This part turns on a fixed spindle and carries one wheel of a 380 kg vehicle, with shocks of 2.8 kN and 0.93 kN sideways at the tyre; 240 are made a year. Measured inward from its outer face, a pair of 45 × 75 × 16 mm bearings with an 8 mm spacer lies from 2 to 42 mm, held from outside by a drive sleeve's 2 mm spigot, and the spindle's 140 mm flange begins at 55 mm. A 50 × 72 × 8 mm lip seal closes the back. Four M12 wheel bolts on a 100 mm circle reach 18.5 mm in, four M6 screws on a 140 mm circle hold the sleeve, and the rim leaves 200 mm of diameter. The hub may run 60 K warmer than it was assembled, outdoors, and the vehicle must stay light.

Turned 6061, anodised, keeps weight down at the wheel. The bearing bore is 74.97 mm and 42 mm deep, ending on a 68 mm shoulder, so the outer rings are trapped between shoulder and sleeve. Aluminium outgrows the steel rings by about 11.4 × 10⁻⁶ × 75 × 60 = 0.05 mm when warm, more than the press fit gives, so the rings are also set in retaining compound.

The flange is 23 mm thick, which takes the bolts' 18.5 mm, about one and a half diameters in aluminium. At 190 mm across it clears the rim. Eight 20 mm holes save about 0.16 kg.

The barrel is 86 mm, 5.5 mm of wall round the inner bearing, and 53 mm long overall, which leaves 2 mm to the spindle's flange. The lip seal's seat is cut in its back.

The model, in build123d:

```python
"""Hub. z = 0 is its outer face."""

import math
from build123d import *

LEAD_IN, EDGE = 1, 0.5
SEAL_OD = 72
SEAL_W = 8
BEARING_OD = 75
HUB_BORE = BEARING_OD - 0.03
BEARING_AT = 203
SHOULDER_D = 68
HUB_AT, HUB_D, HUB_FLANGE_AT, HUB_FLANGE_D, HUB_FACE = 192, 86, 222, 190, 245
HUB_HOLE_D, HUB_HOLE_R, HUB_HOLE_ANGLE, SLEEVE_SCREW_R = 20, 68, 17, 70
WHEEL_BOLT_R = 50
DOWN = (Align.CENTER, Align.CENTER, Align.MAX)


def polar(radius, angle):
    return radius * math.cos(math.radians(angle)), radius * math.sin(math.radians(angle))


def circle_of(radius, count, start=0):
    return [polar(radius, start + k * 360 / count) for k in range(count)]


def on(z, points):
    """Places on a face that looks up."""
    return Locations(*[(x, y, z) for x, y in points])


def facing(way, points):
    """Places on a face that looks along way."""
    return Locations(*[Plane(origin=p, z_dir=way).location for p in points])


def bore(d, depth):
    Cylinder(d / 2, depth, align=DOWN, mode=Mode.SUBTRACT)


def rims(part, d, z):
    """The round edges of that diameter at that height."""
    return [e for e in part.edges().filter_by(GeomType.CIRCLE) if abs(2 * e.radius - d) < 1e-3 and abs(e.arc_center.Z - z) < 1e-3]


WHEEL_HOLES, SLEEVE_HOLES = circle_of(WHEEL_BOLT_R, 4), circle_of(SLEEVE_SCREW_R, 4, 45)
HUB_HOLES = circle_of(HUB_HOLE_R, 4, 45 - HUB_HOLE_ANGLE) + circle_of(HUB_HOLE_R, 4, 45 + HUB_HOLE_ANGLE)

back, flange = HUB_AT - HUB_FACE, HUB_FACE - HUB_FLANGE_AT
with BuildPart() as hub:
    Cylinder(HUB_FLANGE_D / 2, flange, align=DOWN)
    Cylinder(HUB_D / 2, -back, align=DOWN)
    Hole(SHOULDER_D / 2)
    bore(HUB_BORE, HUB_FACE - BEARING_AT)
    with facing((0, 0, -1), [(0, 0, back)]):
        bore(SEAL_OD, SEAL_W + EDGE)
    chamfer(rims(hub, HUB_FLANGE_D, 0) + rims(hub, HUB_FLANGE_D, -flange) + rims(hub, HUB_D, back), LEAD_IN)
    chamfer(rims(hub, HUB_BORE, 0) + rims(hub, SEAL_OD, back), EDGE)
    for holes, d in ((WHEEL_HOLES, 12), (SLEEVE_HOLES, 6), (HUB_HOLES, HUB_HOLE_D)):
        with on(0, holes):
            bore(d, flange)

result = hub.part
```
